- Seals the suction fan of a robot vacuum to the air chamber beneath it.
- Datum: fan axis, and the chamber's flat top.
- Chamber: outlet Ø32 mm; its top is flat out to a radius of about 28 mm.
- Fan: intake Ø30 mm, flat underside 2 mm above the chamber.
- The fan stands on rubber mounts and turns at 18,000 rpm. The seal must not pass its vibration on, nor push it off its mounts.
- Pressure across the seal: 3,000 Pa.
- Filtered, dry air.
- 300,000 a year.

The gap is only 2 mm and the fan must float on its mounts, so the seal has to be much softer than they are. A ring of foam does that; a rubber ring would bridge the mounts.

The foam is 3 mm thick and is squeezed to 2 mm, a third of its height. That closes it against 3,000 Pa and still follows small movements.

The hole is Ø33 mm, 0.5 mm back from the outlet's edge all round, so that no foam hangs into the air stream. The outside is Ø46 mm. That leaves a land 6.5 mm wide, enough for the adhesive that holds the ring on the chamber while the fan is lowered, and well inside the flat. A steel-rule die cuts it from sheet.

The part in build123d (millimetres):

```python
"""Fan seal."""

import math
from build123d import *

DRAFT = 0.6


def disc(d, *centres):
    with BuildSketch() as sketch:
        with Locations(*(centres or [(0, 0)])):
            Circle(d / 2)
    return sketch.sketch


def prisms(sketch, start, end, draft=DRAFT, on=Plane.XY, radius=0):
    """The sketch at start, drawn to end; its sides lean in by draft on the way, and radius rounds the end's edges."""
    solids, way = [], Vector(0, 0, math.copysign(1, end - start))
    for face in sketch.faces():
        solid = Solid.extrude(Pos(0, 0, start) * face, (0, 0, end - start))
        if draft:
            sides = [f for f in solid.faces() if abs(f.normal_at().Z) < 0.5]
            solid = solid.draft(sides, Plane((0, 0, start), z_dir=way), draft)
        if radius:
            solid = solid.fillet(radius, solid.faces().sort_by(Axis((0, 0, 0), way))[-1].edges())
        solids.append(solid.moved(on.location))
    return solids


def draw(sketch, start, end, draft=DRAFT, on=Plane.XY, mode=Mode.ADD, radius=0):
    """A drafted extrusion."""
    add(prisms(sketch, start, end, draft, on, radius), mode=mode)


with BuildPart() as seal:
    draw(disc(46) - disc(33), 0, 3, 0)

result = seal.part
```
